At the end of a robot arm this plate is what every tool bolts to, so its face must follow ISO 9409-1-50-4-M6: 63 mm outside, a 31.5 mm centring recess, four M6 on a 50 mm circle, and a 6 mm dowel hole on that circle at 45° to them. With z = 0 at the tool's face, it lies on the arm's end at z = −7.5, in a 63.03 mm seat that is 1.5 mm deep. The arm's end has four M3 threads on a 54 mm circle, the first 22.5° from an M6. Behind the plate, in a 47 mm round well, is a circuit board, whose 7 mm round contact block stands at (0, 11.5) and must end flush with the recess's floor at z = −6. Tools weigh up to 5 kg, and a slipping brake can put 31 N m of twist on the plate. One per arm, 100 arms a year.

The standard fixes the face, so what is left is how the plate is held and how it covers the board. It is turned from 6061-T6 and then drilled; steel threads would last longer but weigh nearly three times as much at the arm's tip.

Thickness follows from the recess: 6 mm deep with a 1.5 mm floor makes 7.5 mm. The floor covers the middle of the board and has one 7.2 mm hole, through which the contact block shows. The rim stands 6 mm proud of the arm's end and serves as the outer pilot. The M6 threads run through the full 7.5 mm. They and the dowel hole, which is also through, reach in to 22 mm from the axis, 1.5 mm inside the edge of the board's well, so a bare plate lets drips and chips in to the board: its face must be capped whenever no tool is on it.

Four M3 screws hold the plate, with heads sunk 3.5 mm so that a tool lies flat. At 2.5 kN each and a friction of 0.15 they hold 4 × 2,500 × 0.15 × 0.027 = 40 N m, above the 31 N m. Standing at 22.5°, midway between the M6 and dowel positions, they leave about 4 mm of metal to the nearest thread.

The part in CadQuery (millimetres):

```python
"""Tool flange."""

import cadquery as cq

EDGE = 0.4
TOOL_D, TOOL_THICK, TOOL_PCD, TOOL_BORE, TOOL_PILOT, TOOL_DOWEL = 63, 7.5, 50, 31.5, 6, 6  # ISO 9409-1-50-4-M6; the 63 pilot stands as far proud as the 31.5 recess is deep
TOOL_SCREW_PCD = 54
CONTACT_D = 7
CONTACT_AT = (0, 11.5)
CLEAR = {2.5: 2.9, 3: 3.4, 4: 4.5, 5: 5.5, 6: 6.6}


def make_tool_flange():
    """z = 0 is the tool's face, ISO 9409-1-50-4-M6."""
    flange = cq.Workplane("XY").circle(TOOL_D / 2).extrude(-TOOL_THICK).edges("%CIRCLE").chamfer(EDGE)

    # recess
    flange = (
        flange.faces(">Z").workplane(origin=(0, 0, 0))
        .hole(TOOL_BORE, TOOL_PILOT)
        .faces(">Z").edges(cq.selectors.RadiusNthSelector(0)).chamfer(EDGE)
    )

    # bolts, dowel, screws and contact
    return (
        flange.faces(">Z").workplane(origin=(0, 0, 0))
        .polarArray(TOOL_PCD / 2, 0, 360, 4).hole(6)
        .faces(">Z").workplane(origin=(0, 0, 0))
        .polarArray(TOOL_PCD / 2, 45, 360, 1).hole(TOOL_DOWEL)
        .faces(">Z").workplane(origin=(0, 0, 0))
        .polarArray(TOOL_SCREW_PCD / 2, 22.5, 360, 4).cboreHole(CLEAR[3], 6, 3.5)
        .faces(">Z").workplane(origin=(0, 0, 0))
        .pushPoints([CONTACT_AT]).hole(CONTACT_D + 0.2)
    )


result = make_tool_flange()
```
